In an underwater glider's fixed battery, two plastic end cradles hold sticks of lithium cells between them. Four M8 rods clamp the cradles together. Something must carry that clamping force so that none reaches the cells.

- One piece round each rod, between the cradles.
- The rods are 8 mm across.
- Each cradle has a round pocket, 14.3 mm across and 3 mm deep, about each rod. The pocket floors must stand 177.5 mm apart; the cells and their foam pads then have the room they need.
- The nuts are tightened to 2 N m, about 1.25 kN a rod.
- Dry air inside a sealed hull.
- 120 a year.

The piece is a strut in compression with a rod through it, so a plain tube does the whole job. I use drawn 6061-T6, 14 mm outside, which drops into the 14.3 mm pockets and is centred by them. The 9 mm bore passes the 8 mm rod with 0.5 mm all round.

That leaves a 2.5 mm wall and 90 mm² of metal. At 1.25 kN the stress is 14 MPa, so the tube neither yields nor creeps, as a plastic spacer could over months under load.

Only the length matters: 177.5 mm, and alike in all four of a set, or the cradles tilt. Sawing from stock tube against a fixed stop gives that. Both ends are then deburred, inside and out, so that they sit flat on the pocket floors and shed no metal among the cells. There are no threads, shoulders or flats.

CAD program (CadQuery, mm):

```python
"""Battery tube."""

import cadquery as cq

D_CELL = 61.5
CELLS = 3
PAD_ROOM = 3
CRADLE_FLOOR = 5
BATTERY_L = CELLS * D_CELL + PAD_ROOM + 2 * CRADLE_FLOOR
STRUT_D, STRUT_WALL, STRUT_SEAT = 14, 2.5, 10
BATTERY_TUBE_L = BATTERY_L - 2 * STRUT_SEAT
bore = STRUT_D - 2 * STRUT_WALL
outside = STRUT_D
height = BATTERY_TUBE_L

ring = cq.Workplane("XY").circle(outside / 2).circle(bore / 2).extrude(height)

result = ring
```
